Two air pistons in line open a gas valve; a spring above them shuts it. This part is the lower piston. It carries the spring's force down to the valve's button and air to both chambers. Heights start at the button's top, valve shut.

- **Upper piston:** stands on this part at 25.3 mm, in an 8.5 mm socket, 1.5 mm deep, with a central 2.5 mm air hole. It brings up to 370 N when shut.
- **Cylinder:** 8 mm bore up to 8.6 mm; floor at 9.4; 27.5 mm bore up to a step at 10.2; 30 mm bore up to 15.3.
- **Fixed divider:** from 17.9 to 22.3 mm, with an 8 mm bore, straight above 18.7. The room below it is vented.
- **Air:** 4.2 to 8.2 bar arrives through the socket. It must enter just above the cylinder floor and just above the divider.
- **Travel:** 1 mm up. With the actuator removed, the step must catch this part after 0.7 mm down.
- **Seals:** stock O-rings of 1.8 mm cord.
- -23 to 65 °C; 8,000 a year.

One turned piece does all three jobs: a stem down to the button, a disc in the 30 mm bore and a hollow rod up through the divider.

- **Disc:** its underside is at 10.9 mm, 0.7 mm over the catching step. It is 4.4 mm thick, leaving a 1 mm lip each side of the ring groove. Caught on the step, the lower lip sees about 6 × 370 / (π × 26.9) × 0.75 / 1² = 20 MPa.
- **Air way:** a 2.5 mm bore from the top, with 1.2 mm cross holes at 10.15 and 23.05 mm, one into each chamber.
- **Grooves:** all 2.4 mm wide, so one tool cuts them, and 1.55 mm deep from the bore, which squeezes the cord 0.25 mm. The rod's ring stays in the divider's straight bore over the whole 1.7 mm of movement.
- **Material:** 8.2 bar lifts the disc with 657 × 0.82 = 538 N. The rod's groove leaves 13.9 mm², so 39 MPa. Aluminium 6061-T6 bears that easily and is quick to turn. It is anodised for sliding.
- **Play:** shafts and disc are 0.1 mm under their bores.

The model, in CadQuery:

```python
"""Lower piston. Its stem stands on the button; its hollow rod carries the upper piston and the air.

z = 0 is the disc's underside, 10.9 mm above the button's top; names in _Z count from the base of the valve's body.
"""

import cadquery as cq

EDGE = 0.3  # broken edge
LEAD_L = 0.8
PLAY = 0.1  # comes off every sliding shaft
LEDGE_Z = 29.5
DISC_T = 0.1
BUTTON_PROUD = 0.5
BONNET_H = 4.3
UNION_Z = 23.6
UNION_H = 17.8
FLOOR = 2.5
LOWER_BORE = 30
ROD_BORE = 8
PISTON_T, AIR_GAP, VENT_GAP = 4.4, 1.5, 2.6
TRAVEL = 1  # of the pistons: the stem lifts clear of the button, so their tolerances leave the stroke alone
OVERTRAVEL = 0.7
AIR_BORE = 2.5
CROSS_D = 1.2
SOCKET = 1.5
GROOVE_W = 2.4
GROOVE_DEPTH = 1.55
BONNET_Z = LEDGE_Z + 2 * DISC_T
STEM_Z = BONNET_Z + BONNET_H + BUTTON_PROUD
CYL_Z = UNION_Z + UNION_H
LOWER_Z = CYL_Z + FLOOR + AIR_GAP
DIVIDER_Z = LOWER_Z + PISTON_T + VENT_GAP
UPPER_Z = DIVIDER_Z + PISTON_T + AIR_GAP
STEM_L = LOWER_Z - STEM_Z
ROD_TOP = UPPER_Z + SOCKET - LOWER_Z
ROD_R = (ROD_BORE - PLAY) / 2
RIM_SEAL = PISTON_T / 2  # middles of the O-rings, over their piston's underside
STEM_SEAL = -AIR_GAP - LEAD_L - TRAVEL - RIM_SEAL
ROD_SEAL = DIVIDER_Z - LOWER_Z + (LEAD_L + PISTON_T + OVERTRAVEL - TRAVEL) / 2


def seal_groove(bore, z):
    """The groove of an O-ring that runs in this bore."""
    return (
        cq.Workplane("XY", origin=(0, 0, z - GROOVE_W / 2))
        .circle(bore / 2)
        .circle(bore / 2 - GROOVE_DEPTH)
        .extrude(GROOVE_W)
    )


def rim(bore):
    """The rim of a piston or of the divider, upward."""
    r = (bore - PLAY) / 2
    return [(r - EDGE, 0), (r, EDGE), (r, PISTON_T - EDGE), (r - EDGE, PISTON_T)]


LOWER_OUTSIDE = [(ROD_R - EDGE, -STEM_L), (ROD_R, EDGE - STEM_L), (ROD_R, 0), *rim(LOWER_BORE),
                 (ROD_R, PISTON_T), (ROD_R, ROD_TOP - EDGE), (ROD_R - EDGE, ROD_TOP)]
CROSS_HOLES = (-AIR_GAP / 2, UPPER_Z - LOWER_Z - AIR_GAP / 2)  # let the air out under each piston

piston = (
    cq.Workplane("XZ")
    .polyline(LOWER_OUTSIDE + [(0, ROD_TOP), (0, -STEM_L)])
    .close()
    .revolve(360, (0, 0, 0), (0, 1, 0))
)
for bore, z in ((ROD_BORE, STEM_SEAL), (LOWER_BORE, RIM_SEAL), (ROD_BORE, ROD_SEAL)):
    piston = piston.cut(seal_groove(bore, z))

air_bore = cq.Workplane("XY", origin=(0, 0, -AIR_GAP)).circle(AIR_BORE / 2).extrude(ROD_TOP + AIR_GAP)
cross_holes = (
    cq.Workplane("YZ")
    .pushPoints([(0, z) for z in CROSS_HOLES])
    .circle(CROSS_D / 2)
    .extrude(ROD_BORE, both=True)
)

result = piston.cut(air_bore).cut(cross_holes)
```
